A cart carrier's deck rises on four crank rollers. At each corner a piece under the deck's load cell must rest on the roller and let it travel sideways. Four per vehicle, 600 a year.

Datum: the load cell's underside is z = 0, its centre x = y = 0, with +x outboard. The cell is 26 mm wide (x) and 92 long (y), with two M6 clearance holes at y = ±36. The roller is 26 mm in diameter; it spans x = -13.9 to -2.9, and its stud's end reaches x = -1.8. Its axis runs along x at z = -32.6 and moves up to 20 mm either way in y. The crank's face is at x = -15. A fixed guard lies at z = -54 with the deck down.

The deck is lowered on to the rollers with this piece already fitted. Afterwards a catch is screwed to its outboard face with two M6 x 10 screws at y = ±20, z = -11. A corner carries 1.34 kN, or 2.7 kN if the cart rocks on two.

Contact pressure chooses the steel. With 2.7 kN on 10 mm of a 13 mm radius roller it is 0.418 x √(2,700 x 206,000 / (10 x 13)), about 860 MPa. Mild steel would start to yield under the surface, so I mill the track from 450 HB wear plate and blacken it.

The section is an L. Its roof is 19.6 mm thick, which brings the running face exactly to the roller's top at z = -19.6. That depth also holds the M6 threads for the load cell, 12 mm deep. A 13 mm wall hangs down outboard to z = -41.6, 1.8 mm clear of the stud's end. The inboard side and the bottom stay open, so the deck can be set straight down.

Width and length follow the load cell, 26 x 92 mm. That covers the roller's 20 mm travel either way with room to spare. The catch gets two M6 threads, 10 deep, in the outer face.

The part in build123d (millimetres):

```python
"""Roller track. Open below, so that the deck is set down on its rollers with the tracks already bolted on."""

import math
from build123d import *

HEIGHT = 344.3
STROKE = 40
SKIN = 1.9
STRIP_T = 5
BACKING_T = 4.76
DECK_TOP = HEIGHT - STRIP_T - BACKING_T
BEAM_H = 30
BEAM_Z = DECK_TOP - SKIN - BEAM_H
SHAFT_Z = 250
THROW = STROKE / 2
FOLLOWER_D = 26
CELL_H = 40
CELL_SCREW = 36
RACE_W, RACE_L, RACE_GAP, RACE_WALL = 26, 92, 27, 22
KEEPER_SCREWS = [(-20, -11), (20, -11)]
RACE_ROOF = BEAM_Z - CELL_H - (SHAFT_Z - THROW + FOLLOWER_D / 2)
RACE_H = RACE_ROOF + RACE_WALL
PITCH = {3: 0.5, 4: 0.7, 5: 0.8, 6: 1, 8: 1.25, 10: 1.5, 12: 1.75}
TAP_DRILL = {3: 2.5, 4: 3.3, 5: 4.2, 6: 5, 8: 6.8, 10: 8.5}
UP = (Align.CENTER, Align.CENTER, Align.MIN)
DOWN = (Align.CENTER, Align.CENTER, Align.MAX)


def holes(plane, points, d, depth):
    """Holes that start on a plane; a positive depth goes against its normal."""
    with Locations(plane), Locations(*points):
        Cylinder(d / 2, abs(depth), align=DOWN if depth > 0 else UP, mode=Mode.SUBTRACT)


def blind_threads(plane, points, d, depth):
    holes(plane, points, d, depth)
    holes(plane, points, TAP_DRILL[d], depth + math.copysign(3 * PITCH[d], depth))


with BuildPart() as race:
    Box(RACE_W, RACE_L, RACE_H, align=DOWN)
    with Locations((-RACE_W / 2, 0, -RACE_ROOF)):
        Box(RACE_W, RACE_L, RACE_GAP, align=DOWN, mode=Mode.SUBTRACT)
    blind_threads(Plane.XY, [(0, -CELL_SCREW), (0, CELL_SCREW)], 6, 12)
    blind_threads(Plane.YZ.offset(RACE_W / 2), KEEPER_SCREWS, 6, 10)

result = race.part
```
